- Magnet iron of a spring-applied holding brake. Its coil must pull a steel armature off against about 200 N, hot and at low voltage. Measure from the pole face.
- Armature: 20 bore, 68.6 across, 0.2 off the pole face when braked.
- Six springs, 4.8 across, press on the armature; they need 13.6 mm of length when braked.
- Coil on its bobbin: 34.2 inside, 52.6 outside, 13.2 long, two leads.
- Housing behind: register bore 69 H7, 2 deep; M3 screws on R30.5 at 45°, 165° and 285°.
- Three 5 mm spacers on R31.5 at 105°, 225° and 345°, with M3 screws, carry the brake's front plate.
- Shaft 17.8 across turns inside. Other wires pass along the rim at 180°.
- No deeper than 18.5. 10,000 a year.

Coil window and spring pockets all open toward the pole face, so the body can be pressed from powder and sintered. Cutting the window from bar would waste 17 cm³ each. A soft-magnetic iron powder suits the flux.

The window runs from 34 to 53 across. It is 13.4 deep, and so are the six pockets, which spares the press tool a level. With the 0.2 gap that gives the springs their 13.6.

At 17.7 overall, a 4.3 mm floor remains. Its narrowest ring is 2π × 17 × 4.3 = 459 mm². At about 1.4 T it passes enough flux for roughly 400 N, twice the springs' force; a pull test must confirm it.

The springs sit on R30.5 in the outer pole, between the spacers' and the housing's tapped holes. A slot 4.5 deep lets the coil's leads out, and a groove in the rim takes the other wires. Only the rear of the rim is turned, to 68.96. The pole face is ground.

The part in CadQuery (millimetres):

```python
"""Brake body. The magnet's iron; origin on the pole face."""

import math
import cadquery as cq

PITCH = {2: 0.4, 3: 0.5, 4: 0.7, 6: 1}
BRAKE_D, BRAKE_PRESSED_D, BRAKE_L, BRAKE_BORE = 69, 69.5, 17.7, 20
BRAKE_PLAY = 0.04
WINDOW_IN_D, WINDOW_OUT_D = 34, 53
BRAKE_PCR, SPACER_PCR = 30.5, 31.5  # springs and brake screws; spacers
SPRING_ANGLES = range(15, 360, 60)
SPACER_ANGLES = (105, 225, 345)
MOUNT_ANGLES = (45, 165, 285)
BRAKE_THREAD_DEPTH = 7.5
LEAD_SLOT_W, LEAD_SLOT_DEPTH, LEAD_GROOVE_AT = 3.4, 4.5, 30.5
BRAKE_GAP = 0.2  # 0.15 to 0.25 within the limits of spacer, disc and armature
SPRING_FITTED = 13.6
SPRING_POCKET_D = 5.1


def polar(radius, degrees):
    return radius * math.cos(math.radians(degrees)), radius * math.sin(math.radians(degrees))


def circle_of(radius, angles):
    return [polar(radius, a) for a in angles]


def turned(points):
    """Radius and station pairs, revolved about z."""
    return cq.Workplane("XZ").polyline(points).close().revolve(360, (0, 0, 0), (0, 1, 0))


def beyond(contour, r, z):
    """The stock between a turned contour and the corner (r, z)."""
    return turned([*contour, (r, contour[-1][1]), (r, z), (contour[0][0], z)])


def drill_depth(d, thread_depth):
    """Down to the drill's point, under a blind thread."""
    return thread_depth + 2 * PITCH[d] + 0.3 * (d - PITCH[d])


def tapped_hole(d, depth):
    """A blind tapped hole that runs from the origin toward -z."""
    core, tip = (d - PITCH[d]) / 2, drill_depth(d, depth)
    return turned([(0, 1), (d / 2, 1), (d / 2, -depth), (core, -depth), (core, 0.6 * core - tip), (0, -tip)])


WINDOW_DEPTH = SPRING_FITTED - BRAKE_GAP  # the springs' pockets are as deep
SPACER_PLACES = circle_of(SPACER_PCR, SPACER_ANGLES)
BRAKE_REGISTER_R = (BRAKE_D - BRAKE_PLAY) / 2
BRAKE_CONTOUR = [(BRAKE_REGISTER_R - 0.6, BRAKE_L), (BRAKE_REGISTER_R, BRAKE_L - 0.6), (BRAKE_REGISTER_R, WINDOW_DEPTH), (BRAKE_PRESSED_D / 2 + 0.3, WINDOW_DEPTH - 1)]


def brake_blank():
    blank = cq.Workplane("XY").circle(BRAKE_PRESSED_D / 2).circle(BRAKE_BORE / 2).extrude(BRAKE_L)
    # earth and thermistor wires pass along the rim
    groove = cq.Workplane("XY").center(-LEAD_GROOVE_AT - LEAD_SLOT_W, 0).slot2D(2 * LEAD_SLOT_W, LEAD_SLOT_W).extrude(BRAKE_L)
    return blank.cut(groove)


def brake_pockets():
    """For the coil and the springs."""
    window = cq.Workplane("XY").circle(WINDOW_OUT_D / 2).circle(WINDOW_IN_D / 2).extrude(WINDOW_DEPTH)
    springs = cq.Workplane("XY").pushPoints(circle_of(BRAKE_PCR, SPRING_ANGLES)).circle(SPRING_POCKET_D / 2).extrude(WINDOW_DEPTH)
    return window.union(springs)


def lead_slot():
    """The coil's leads leave through the outer pole."""
    return cq.Workplane("XY").center(-BRAKE_PCR, 0).rect(BRAKE_D - WINDOW_OUT_D, LEAD_SLOT_W).extrude(LEAD_SLOT_DEPTH)


body = (
    brake_blank()
    .cut(brake_pockets())
    .cut(lead_slot())
    .cut(beyond(BRAKE_CONTOUR, BRAKE_D, BRAKE_L + 1))
)

hole = tapped_hole(3, BRAKE_THREAD_DEPTH)
for x, y in SPACER_PLACES:
    body = body.cut(hole.rotate((0, 0, 0), (1, 0, 0), 180).translate((x, y, 0)))
for x, y in circle_of(BRAKE_PCR, MOUNT_ANGLES):
    body = body.cut(hole.translate((x, y, BRAKE_L)))

result = body
```
